This block links elbow and forearm in a child's arm support, and one design must fit both arms. Its datum is the level forearm pin.

Behind it, 15 mm away, is the flat foot of a horn, with M4 clearance holes 3.5 and 17.5 mm above the pin and a pocket 10.2 × 4.2 mm, 1.4 deep, between them.

On the pin turns a metal eye 4 mm thick and 5 mm in radius, with a heel out to 10.5 mm, whose stop face lies 102° below the bar. Its 9 mm square bar starts 7 mm ahead, top face level with the pin, and moves from -45° to 70°. The pin runs in bushes 5 × 6 × 5 with 10 mm flanges; its heads bear 8 mm from the middle, over washers 0.5 mm high. On the inner side a trough turns with the bar, its wall 10 mm from the middle.

20 mm above the pin, a 7 mm band post stands on the outer side, its foot 4.5 mm from the middle, on an M4 screw.

The forearm puts 6.6 N at 23 mm ahead, a push 20 N at 66 mm in any direction, both 41.5 mm inward of the block's middle. Thirty a year.

A sideways push twists the pin with 20 × 66 = 1.3 N m, and a level push square to the line from the pin's middle with 20 × 78 = 1.6 N m, so the bushes should stand wide apart. I use a clevis 19 mm wide, which leaves 0.5 mm to the trough. Its slot is 10 mm for the bar and narrows to 5 mm at the eye.

The stops need no extra pieces. The eye's heel lands in the narrow slot at -45°, and the bar's top face lands on the block at 70°.

The post's place is a boss across the slot, 20 mm above the pin. It has a bore for an M4 insert from either side, and each cheek has a 7.2 mm hole that holds the post's foot. So the post can stand on the left or the right, and one block serves both arms.

It is printed in ABS, solid, on its top, so that the cheeks bend along the layers. One jig then reams the bushes' seats in line. The back has two more inserts, and a key 10 × 4 mm that takes the horn's twist off the screws.

The model, in build123d:

```python
"""Forearm block. The eye's heel ends the way down, and the bar's top face the way up. The origin is the band post's axis, 20 above the forearm pin. There a boss takes the post's insert from either side."""

import math
from collections import namedtuple
from build123d import *

LEFT = 1
TRAVEL = {"back hinge": (-75, 45), "link hinge": (-60, 60), "shoulder swing": (0, 120),
          "shoulder lift": (-75, 30), "elbow swing": (15, 125), "forearm lift": (-45, 70)}
PLAY = 0.5  # between printed faces that move
FIT = 0.2  # between printed faces that locate
LEAD_IN = 0.3
Bush = namedtuple("Bush", "bore seat length flange flange_t")
PIVOT_BUSH = Bush(5, 6, 5, 10, 0.5)
EYE_T, JOURNAL_L = 4, 6
HEAD_AT = EYE_T / 2 + JOURNAL_L  # from a block's middle
WASHER_H = 0.5
INSERT_M4 = 5.6
INSERT_HOLE = 7.7
BLOCK_W = 19
BLOCK_R = 8.5
BLOCK_BACK = 15
PIN_BOSS = 6
BLOCK_EDGE_R = 2.5
SEAM_R = 1.2
BAR = 9
BAR_START = 7
SEAT = BAR / 2  # from the block's middle to where the band post bears
EYE_R = 5
HEEL_R = 10.5
HEEL_ANGLE = 102
LOWER_SCREWS = (-10, -24)
KEY_W, KEY_H, KEY_T = 10, 4, 1.2
FOREARM_DROP = 7.5
FOREARM_GAP = 20
POST_D = 7


def polar(radius, angle):
    return Vector(radius, 0).rotate(Axis.Z, angle)


def cut_bore(mouth, diameter, depth):
    """A flat-bottomed bore with a lead-in."""
    r = diameter / 2
    with BuildSketch(Plane(mouth * Rot(90, 0, 0))) as section:
        Polygon((0, -depth), (r, -depth), (r, -LEAD_IN), (r + LEAD_IN, 0), (0, 0), align=None)
    revolve(section.sketch.faces(), Axis(mouth), mode=Mode.SUBTRACT)


def both_ends(middle, length):
    return [middle * Rot(turn, 0, 0) * Pos(0, 0, length / 2) for turn in (0, 180)]


def cut_bush_seat(mouth, bush, sunk, depth):
    """The bore for a flanged bush, and a recess in which its flange's face lies so far sunk."""
    floor = sunk + bush.flange_t
    cut_bore(mouth, bush.flange + 2 * FIT, floor)
    cut_bore(mouth * Pos(0, 0, -floor), bush.seat, depth - floor)


def pin_frame(z=0, x=0, side=LEFT):
    """On a level pin, with Z toward the outside of that arm."""
    return Pos(x, 0, z) * Rot(-90 * side, 0, 0)


def end_room(pin, angle, way):
    """A line just behind the end of a bar that has swung to that angle about the pin."""
    root = pin + polar(BAR_START - PLAY, angle)
    return [root, root + polar(2 * BAR_START, angle + 90 * way)]


def block(back, second, travel, shoulders):
    """A clevis with the post's axis at the origin, and the pin at second. The bar runs in its wide slot, and the eye in its narrow one, where its heel lands."""
    low, high = travel
    far, floor, lean = 3 * BLOCK_R, second.Y - BLOCK_R, math.atan(second.X / second.Y)
    nose = lambda z: (BLOCK_R / math.cos(lean) + z * math.tan(lean), z)
    with BuildPart() as part:
        with BuildSketch(Plane.XZ) as side_view:
            Polygon((-back, BLOCK_R), (-back, floor), nose(floor), nose(BLOCK_R), align=None)
            fillet(side_view.vertices().sort_by(Axis.X)[-2:], BLOCK_R)
        extrude(amount=BLOCK_W / 2, both=True)
        fillet(part.edges().filter_by(Plane.XZ).filter_by(lambda e: e.center().X > -back + 1), BLOCK_EDGE_R)
        with BuildSketch(Plane.XZ):
            top, bottom = polar(HEEL_R + PLAY, high + HEEL_ANGLE), second + polar(HEEL_R + PLAY, low - HEEL_ANGLE)
            SlotCenterPoint(second / 2, (0, 0), 2 * (EYE_R + PLAY))
            Polygon(top, (0, 0), second, bottom, (bottom.X, second.Y - far), (far, second.Y - far), (far, far), (top.X, far), align=None)
        extrude(amount=EYE_T / 2 + PLAY, both=True, mode=Mode.SUBTRACT)
        with BuildSketch(Plane.XZ):
            Rectangle(2 * far, 4 * far)
            Polygon(*shoulders, (-2 * far, -2 * far), (-2 * far, far), align=None, mode=Mode.SUBTRACT)
            with Locations((0, 0), second):
                Circle(PIN_BOSS, mode=Mode.SUBTRACT)
        extrude(amount=BAR / 2 + PLAY, both=True, mode=Mode.SUBTRACT)
    return part.part


def cut_level_pivot(pin, gap):
    """gap: between the bushes' flanges and the heads of the pin."""
    for mouth in both_ends(pin_frame(pin.Y, pin.X), BLOCK_W):
        cut_bush_seat(mouth, PIVOT_BUSH, BLOCK_W / 2 - HEAD_AT + gap, BLOCK_W / 2)


def insert_frame(back, z):
    """On a block's back, with Z pointing out of it."""
    return Pos(-back, 0, z) * Rot(0, -90, 0)


def add_horn_seat(part, seats):
    """Two inserts and a key on a block's back, whose rim is rounded into a seam with the horn's foot."""
    fillet(part.faces().sort_by(Axis.X)[0].edges(), SEAM_R)
    for seat in seats:
        cut_bore(seat, INSERT_M4, INSERT_HOLE)
    with BuildSketch(Plane((seats[0].position + seats[1].position) / 2, (0, 1, 0), (-1, 0, 0))) as key:
        Rectangle(KEY_W, KEY_H)
    extrude(key.sketch, KEY_T, taper=20)


FOREARM_INSERTS = [insert_frame(BLOCK_BACK, FOREARM_DROP + z) for z in LOWER_SCREWS]
FOREARM_PIN = Vector(0, -FOREARM_GAP)

low, high = TRAVEL["forearm lift"]
pin = FOREARM_PIN
with BuildPart() as part:
    add(block(BLOCK_BACK, pin, (low, TRAVEL["shoulder lift"][1]), [pin + polar(2 * FOREARM_GAP, high), pin, *end_room(pin, low, -1)]))
    cut_level_pivot(pin, WASHER_H)
    with Locations(pin_frame()):
        Cylinder(PIN_BOSS - FIT, BAR)
    for mouth in both_ends(pin_frame(), BLOCK_W):
        cut_bore(mouth, POST_D + FIT, BLOCK_W / 2 - SEAT)
    for mouth in both_ends(pin_frame(), 2 * SEAT):
        cut_bore(mouth, INSERT_M4, SEAT)
    add_horn_seat(part, FOREARM_INSERTS)

result = part.part
```
